- Job: close the open side of a cement-filled aluminium pan and pass most of 150 W into a heat sink at 70 °C.
- Datum: the mounting face, which the plate must share without standing proud.
- Pan opening: 148 x 40 mm with 3.5 mm corner radii at 1.8 mm above the face, flaring on a 1.8 mm radius to 151.6 x 43.6 mm with 5.3 mm corner radii at the face. The rim is 1 mm aluminium that can still be worked from below.
- Above the plate: a mica liner, 143 x 36 mm, whose underside is 0.8 mm above the face. Beyond 18.5 mm from the centreline the sealed cement is 1.5 mm above the face.
- Load: retains a block of about 130 g whose bond to the pan can't be relied on.
- Must be in electrical contact with the pan.
- Quantity: 50,000 a year.

Heat and earthing both call for bare aluminium, so the plate is blanked from 0.8 mm 3003 and left uncoated. That thickness fills the space below the mica exactly.

A plain flat plate, flush with the face, would leave no room under its edges for anything to hold it. I therefore turn up both long edges by 25°. They seat on the pan's flare, and their undersides end about 0.5 mm above the face, so metal from the rim can be pushed in below them and still not stand proud.

The lips reach 1.27 mm up, 0.23 mm short of the sealed cement. Their inner bend radius is one thickness.

At 148.5 mm long, the plate clears the flare at each end by 0.05 mm. The corners are rounded to 5 mm.

CAD program (FreeCAD, mm):

```python
"""Base plate. Shuts the pan flush with the mounting face, z = 0: it locks the cement in, and is the face that passes the heat to the sink."""

import math

import FreeCAD as App
import Part
from FreeCAD import Vector

PAN_HEIGHT = 12.4
PLATE, PLATE_LENGTH, PLATE_FLAT, PLATE_R = 0.8, 148.5, 38.3, 5
LIP, LIP_ANGLE = 1.2, math.radians(25)  # its long edges turn up and seat on the flare of the rim
LIP_ROOT = Vector(0, PLATE_FLAT / 2, PLATE / 2)  # in the section
LIP_TIP = LIP_ROOT + Vector(0, math.cos(LIP_ANGLE), math.sin(LIP_ANGLE)) * LIP

BEND = 1.5 * PLATE  # radius at mid-thickness
BEND_CENTRE = LIP_ROOT + Vector(0, -BEND * math.tan(LIP_ANGLE / 2), BEND)


def across(angle):
    """Direction through the sheet, towards its underside, where it has turned up by angle."""
    return Vector(0, math.sin(angle), -math.cos(angle))


def opposite(p):
    """The same point on the other long edge."""
    return Vector(0, -p.y, p.z)


def skin(radius):
    """One side of the sheet, from tip to tip, with its bends at this radius."""
    start, middle, end = [BEND_CENTRE + across(a) * radius for a in (0, LIP_ANGLE / 2, LIP_ANGLE)]
    tip = LIP_TIP + across(LIP_ANGLE) * (radius - BEND)
    return [
        Part.LineSegment(opposite(tip), opposite(end)).toShape(),
        Part.Arc(opposite(end), opposite(middle), opposite(start)).toShape(),
        Part.LineSegment(opposite(start), start).toShape(),
        Part.Arc(start, middle, end).toShape(),
        Part.LineSegment(end, tip).toShape(),
    ]


low, high = [LIP_TIP + across(LIP_ANGLE) * d for d in (PLATE / 2, -PLATE / 2)]
edges = skin(BEND + PLATE / 2)
edges.append(Part.LineSegment(low, high).toShape())
edges += reversed(skin(BEND - PLATE / 2))
edges.append(Part.LineSegment(opposite(high), opposite(low)).toShape())

section = Part.Face(Part.Wire(edges))
section.translate(Vector(-PLATE_LENGTH / 2, 0, 0))
plate = section.extrude(Vector(PLATE_LENGTH, 0, 0))

width = PLATE_FLAT + 2 * LIP
outline = Part.makeBox(PLATE_LENGTH, width, PAN_HEIGHT, Vector(-PLATE_LENGTH / 2, -width / 2, 0))
outline = outline.makeFillet(PLATE_R, [e for e in outline.Edges if e.BoundBox.ZLength > PAN_HEIGHT / 2])

result = plate.common(outline).removeSplitter()
Part.show(result)
```
